The upright of a welding positioner is a box of steel plates. This wall closes the box toward the operator, behind a removable cover.

Datum: the frame's middle plane (x = 0) and the floor (z = 0).

- Side plates: inner faces at x = ±194, from z 462 up; the wall is welded between them.
- Roof: underside level at z 708 out to about x = ±105, then falling at 56 degrees; welded on top.
- Behind the wall, on another plate, sits a bearing housing 168 across, centred at x 0, z 608. It must go in and out through this wall, and its four screws and the cables beside it must be reached.
- The cables hang down past z 462, where nothing may cross them.
- A bar 6 thick and 140 long is welded to the front at z 699.5 to 705.5 and holds the cover.
- No bearing load; it ties sides and roof together.
- 300 a year.

What is asked is a frame more than a wall: it ties three plates together and leaves the middle open. Laser-cut S235, 6 thick, welds to its neighbours and needs no tool.

The outline follows the neighbours: 388 wide, 462 to 708 high, with shoulders that fall at 56 degrees under the roof.

The opening is 176 wide and reaches up to z 694. The housing of 168 then passes with 4 on either side and 2 above. Its upper corners have a radius of 20. At the foot it is open, so the cables hang free and are laid in without threading them through a hole.

Two legs of 106 remain, and above the opening a strip 14 high. That is just enough for the 6 mm bar and its weld. The strip is slender, but the roof is welded along its whole upper edge and stiffens it. Long cut edges are broken by 0.3, because hands reach through here.

CAD program (build123d, mm):

```python
"""Near wall, drawn lying flat: x from the frame's middle plane, y the height over the floor (z in the brief), z through the thickness."""

import math
from build123d import *

BRUSHED_BREAK = 0.3
FRAME_HALF = 200
FRAME_T = 6
FRAME_WAIST = 462
FRAME_SHOULDER = 575
FRAME_TOP = 712
ROOF_T = 4
TILT_Z = 608
CUT = Mode.SUBTRACT


def chained(arcs):
    """The face inside a row of arcs (three points) and corners (one), joined by lines."""
    edges = []
    for here, after in zip(arcs, arcs[1:] + arcs[:1]):
        if len(here) == 3:
            edges.append(Edge.make_three_point_arc(*here))
        if (after[0] - here[-1]).length > 1e-6:
            edges.append(Edge.make_line(here[-1], after[0]))
    return Face(Wire(edges))


def outline(*corners):
    """A polygon through corners (u, v) or (u, v, radius)."""
    points, arcs = [Vector(*c[:2]) for c in corners], []
    for k, (corner, p) in enumerate(zip(corners, points)):
        if len(corner) == 2 or not corner[2]:
            arcs.append([p])
            continue
        a, b = (points[k - 1] - p).normalized(), (points[(k + 1) % len(points)] - p).normalized()
        half, r = math.acos(a.dot(b)) / 2, corner[2]
        arcs.append([p + a * r / math.tan(half), p + (a + b).normalized() * (r / math.sin(half) - r), p + b * r / math.tan(half)])
    return chained(arcs)


def symmetric(*corners):
    """An outline from its right half, bottom to top."""
    return outline(*corners, *((-c[0], *c[1:]) for c in corners[::-1]))


def rect(u0, u1, v0, v1, r=0, grow=0):
    u0, u1, v0, v1, r = u0 - grow, u1 + grow, v0 - grow, v1 + grow, r and r + grow
    return outline((u0, v0, r), (u1, v0, r), (u1, v1, r), (u0, v1, r))


def plate(sketch, thickness, holes=(), windows=()):
    """A flat blank on z = 0, with holes (places, diameter) and windows."""
    with BuildSketch() as flat:
        add(sketch)
        for places, d in holes:
            with Locations(*places):
                Circle(d / 2, mode=CUT)
        for window in windows:
            add(window, mode=CUT)
    extrude(flat.sketch, amount=thickness, dir=(0, 0, 1))


def bend_radius(thickness):
    return thickness if thickness < 6 else 1.5 * thickness


def setback(angle, thickness):
    """From a bend's outer corner to where its radius starts."""
    return (bend_radius(thickness) + thickness) * math.tan(math.radians(angle / 2))


INSIDE_HALF, ROOF_ANGLE = FRAME_HALF - FRAME_T, 56
ROOF_SLOPE = math.tan(math.radians(ROOF_ANGLE))
RIDGE_HALF = FRAME_HALF - (FRAME_TOP - FRAME_SHOULDER) / ROOF_SLOPE


def gable(foot, play=0):
    """An upright's wall, between the sides and under the roof."""
    half, ridge, top = INSIDE_HALF - play, RIDGE_HALF - setback(ROOF_ANGLE, ROOF_T) / 2 - play, FRAME_TOP - ROOF_T - play
    return symmetric((half, foot + play), (half, top - (half - ridge) * ROOF_SLOPE), (ridge, top, ROOF_T))


def near_wall_blank():
    with BuildPart() as p:
        plate(gable(FRAME_WAIST), FRAME_T, windows=[rect(-88, 88, FRAME_WAIST - 30, TILT_Z + 86, 20)])
    return p.part


blank = near_wall_blank()
thickness = FRAME_T

with BuildPart() as p:
    add(blank)
    seams = p.edges().filter_by(lambda edge: abs(edge.length - thickness) < 0.001)
    walls = [face for face in p.faces() if any(edge in seams for edge in face.edges())]
    chamfer([edge for face in walls for edge in face.edges() if edge.length > 4 and edge not in seams and not edge.is_closed], BRUSHED_BREAK)

result = p.part
```
